A satellite receiver with a compass stands on a 4 mm rod above a drone's hub. Please design the socket that holds the rod's lower end upright on the hub's 2 mm top plate. The rod must come out by hand, and must go back on exactly the same heading.

Datum: the rod's axis at the plate's top face. An M3 bolt rises 6 mm above the plate on that axis. The plate has a 2.1 mm hole 4 mm to the right of it. The rod has a dimple in its rear side, 5 mm above its lower end, for the 2 mm dog point of an M3 × 6 thumb screw. Nuts on the plate leave a free radius of 10 mm.

A hard landing throws about 1.3 N sideways, 140 mm up. 50 a year, used outdoors.

Heading is what counts, so every joint from plate to rod needs something that stops it turning. The body is round, and I turn it from 12 mm 6061 bar, 38 mm high, inside the 10 mm free radius.

From below it is tapped M3, 7 mm deep, for the 6 mm of bolt. A 2 mm dowel, pressed in 4 mm off the axis, drops into the plate's hole and stops the foot turning, also while the bolt is tightened.

The rod's socket is 4.1 mm in bore and 25 mm deep, over six rod diameters, so the sideways 1.3 N cannot rock it much. Its floor is 13 mm up, clear of the thread below. The dimple is 5 mm higher, so the thumb screw's M3 cross hole is at 18 mm, through the rear wall only. There the body is still 12 mm thick and gives the screw about 4 mm of thread. Above 22 mm it narrows to 9 mm to save weight.

The part in build123d (millimetres):

```python
"""Mast foot. Its dowel keeps it from turning while a clamp bolt, with threadlocker, is screwed up into it."""

from build123d import *

M3 = 3
M3_CORE = 2.5
DOWEL_GRIP = 0.02
TAP_ROOM = 2.5  # drilled below a blind thread
MAST_D = 4
MAST_FOOT_H = 38
MAST_SOCKET = 25
THUMB_Z = 18
MAST_FOOT_PROFILE = [(6, 0), (6, 22), (4.5, 24), (4.5, MAST_FOOT_H - 3), (3.2, MAST_FOOT_H)]
MAST_FOOT_THREAD, MAST_HOLE = 7, MAST_D + 0.1
FOOT_DOWEL = (0, -4)
FOOT_DOWEL_D = 2
FOOT_DOWEL_DEPTH = 4.2
CENTRE = [(0, 0)]
ON_BASE = (Align.CENTER, Align.CENTER, Align.MIN)
ALONG_X = Plane.YZ


def outline(points, radius=0):
    """A polygon with rounded corners; a third number is that corner's own radius."""
    with BuildSketch() as sketch:
        with BuildLine():
            Polyline([p[:2] for p in points], close=True)
        make_face()
        for x, y, *own in points:
            if r := own[0] if own else radius:
                fillet(sketch.vertices().sort_by_distance((x, y, 0))[0], r)
    face = sketch.face()
    return face if face.normal_at().Z > 0 else -face


def boss(d, z0, z1, at=CENTRE, plane=Plane.XY, mode=Mode.ADD):
    with Locations([plane.location * Pos(x, y, z0) for x, y in at]):
        Cylinder(d / 2, z1 - z0, align=ON_BASE, mode=mode)


def bore(d, z0, z1, at=CENTRE, plane=Plane.XY):
    boss(d, z0, z1, at, plane, Mode.SUBTRACT)


def turned(profile, plane=Plane.XY, mode=Mode.ADD):
    """A profile of (radius, height) revolved about the plane's normal."""
    revolve(plane.location * Plane.XZ.location * outline(profile), Axis(plane.origin, plane.z_dir), mode=mode)


def blind_thread(d, core, thread, depth, mouth, inward):
    """A tapped hole with the drill's point below it."""
    turned([(0, 0), (d / 2, 0), (d / 2, thread), (core / 2, thread), (core / 2, depth - 0.3 * core), (0, depth)], Plane(mouth, z_dir=inward), Mode.SUBTRACT)


def drilled(d, depth, mouth, inward):
    """A blind hole, as deep as the drill's point goes."""
    turned([(0, 0), (d / 2, 0), (d / 2, depth - 0.3 * d), (0, depth)], Plane(mouth, z_dir=inward), Mode.SUBTRACT)


with BuildPart() as foot:
    turned([(0, 0)] + MAST_FOOT_PROFILE + [(0, MAST_FOOT_H)])
    blind_thread(M3, M3_CORE, MAST_FOOT_THREAD, MAST_FOOT_THREAD + TAP_ROOM, (0, 0, 0), (0, 0, 1))
    bore(MAST_HOLE, MAST_FOOT_H - MAST_SOCKET, MAST_FOOT_H)
    bore(M3, -7, 0, [(0, THUMB_Z)], ALONG_X)
    drilled(FOOT_DOWEL_D - DOWEL_GRIP, FOOT_DOWEL_DEPTH + TAP_ROOM, (*FOOT_DOWEL, 0), (0, 0, 1))

result = foot.part
```
